We need the magnetic return path for the magnets of a small outrunner motor that runs flooded with sea water. It turns at 4,200 rpm and passes 0.37 N m at peak.

Measure from the shoulder of the rotor base, where the ring's end sits. The base offers a seat 32.7 mm across for the first 1 mm, then a band turned to 32.4 mm, which its knurl raises to 32.7 mm, as far as 3 mm. Twelve magnet poles form a ring 32.7 mm outside and 29 mm inside, from 6.5 to 18.5 mm. Plan on 0.6 T, averaged over each pole at the 29 mm bore. Both joints are bonded and want 0.1 mm of adhesive a side.

Outside, the propeller's bore is 36.6 mm at the shoulder and widens away from it. A fixed hub begins at 19.5 mm. Yearly need: 1,800.

The ring must carry flux, which rules out austenitic stainless, and it sits in sea water, which is hard on plain steel. Ferritic 430 does both jobs tolerably. A 0.1 mm epoxy coat all over keeps the water off it.

It is turned from tube: 33.1 mm bore, 36.1 mm outside, 18.5 mm long. With the coat on, the bore is 32.9 mm, which leaves the 0.1 mm a side for adhesive. The outside becomes 36.3 mm and clears the propeller by 0.15 mm a side. The length covers the magnets to their ends and stops about 1 mm short of the fixed hub.

The wall is 1.5 mm. A pole is π × 29 / 12 = 7.6 mm wide and half its flux turns each way, so the wall carries 0.6 × 3.8 / 1.5 = 1.5 T. That is about as much as this steel takes, and the propeller leaves no room for more.

Chamfers of 0.4 mm at both ends of the bore ease the ring over its seat and the magnets into it. The two outer edges are rounded to 0.3 mm before the ring is coated: on sharp edges the epoxy would draw thin, and the sea would get in there first. Between chamfer and rounding, 0.8 mm of flat end is left to sit on the shoulder.

CAD program (CadQuery, mm):

```python
"""Flux ring. Coated, its bore is 32.9; a mandrel centres it and the magnets on the shaft while the adhesive sets.
The rotor base's shoulder is at z = -2.5, and the brief's distances run from there toward -z."""

import cadquery as cq

STATOR_FROM = -21
FLUX_ID = 33.1
FLUX_OD = 36.1
FLUX_TO = -2.5
FLUX_CHAMFER = 0.4
FLUX_EDGE_R = 0.3  # outer edges, so that the coat doesn't draw thin there

result = (
    cq.Workplane("XY", origin=(0, 0, STATOR_FROM))
    .circle(FLUX_OD / 2)
    .circle(FLUX_ID / 2)
    .extrude(FLUX_TO - STATOR_FROM)
    .edges(cq.selectors.RadiusNthSelector(0))
    .chamfer(FLUX_CHAMFER)
    .edges(cq.selectors.RadiusNthSelector(-1))
    .fillet(FLUX_EDGE_R)
)
```
